Lower half of a two-blade folding rotor head, bolted on a motor's bell. Datum: the shaft's axis, z = 0 on the bell's top face, x along the head, mm.

- Bell: 47 across, with M3 threads at x = ±13. The shaft's head stands up in the middle, 8 across and 2 high.
- Six cooling vents, 8 across, lie at radius 15.5, at 50, 90, 130, 230, 270 and 310 degrees from x. They must stay open.
- The blades turn on 5 mm pins at x = ±27.5, put in from below. Each pin's head is 7 across and 1 thick and may not stand below z = 0.
- Round each pin a spring washer, 10 across, needs a seat at z = 3.8.
- A clamp bar above holds the pins' upper ends and is bolted through to the bell.
- Each blade pulls outward with 500 N at 7,500 rpm.
- Thirty a year.

The two pulls are equal and opposite, so the holder is a tie bar between the pins. I mill it from 6061 and anodise it.

It is a rounded bar 12 mm wide and 2.5 mm thick. The width is held down by the vents: their nearest edge is 7.9 mm from the centreline, so the bar clears them by 1.9 mm. The weakest section is beside the central hole, 8.03 mm, which locates the bar on the shaft's head. Counting the whole pull as tension, 500 / ((12 − 8) × 2.5) = 50 MPa. The clamp keeps the pins upright, so little bending comes on top.

At the ends, bosses 12 mm across rise to z = 3.8 and seat the spring washers. Each pin is pressed into a 4.97 mm hole, and its head disappears in a recess 8 mm wide and 1 mm deep.

The model, in CadQuery:

```python
"""Blade holder."""

import cadquery as cq

SIDES = (-1, 1)
M3_CLEAR = 3.4
SHAFT_HEAD_D = 8
PIVOT_X, HEAD_SCREW_X, HOLDER_W, HOLDER_T, HOLDER_H = 27.5, 13, 12, 2.5, 3.8
PIVOT_SEAT_D = 4.97
PIVOT_HEAD_D = 7
PIVOT_HEAD_T = 1
PIVOTS, HEAD_SCREWS = [(s * PIVOT_X, 0) for s in SIDES], [(s * HEAD_SCREW_X, 0) for s in SIDES]
HOLDER_BORE, PIVOT_RECESS_D = SHAFT_HEAD_D + 0.03, PIVOT_HEAD_D + 1

result = (
    cq.Workplane("XY")
    .slot2D(2 * PIVOT_X + HOLDER_W, HOLDER_W)
    .extrude(HOLDER_T)
    .pushPoints(PIVOTS)
    .circle(HOLDER_W / 2)
    .extrude(HOLDER_H)
    .pushPoints(PIVOTS)
    .circle(PIVOT_SEAT_D / 2)
    .cutBlind(HOLDER_H)
    .pushPoints(PIVOTS)
    .circle(PIVOT_RECESS_D / 2)
    .cutBlind(PIVOT_HEAD_T)
    .pushPoints(HEAD_SCREWS)
    .circle(M3_CLEAR / 2)
    .cutBlind(HOLDER_H)
    .pushPoints([(0, 0)])
    .circle(HOLDER_BORE / 2)
    .cutBlind(HOLDER_H)
)
```
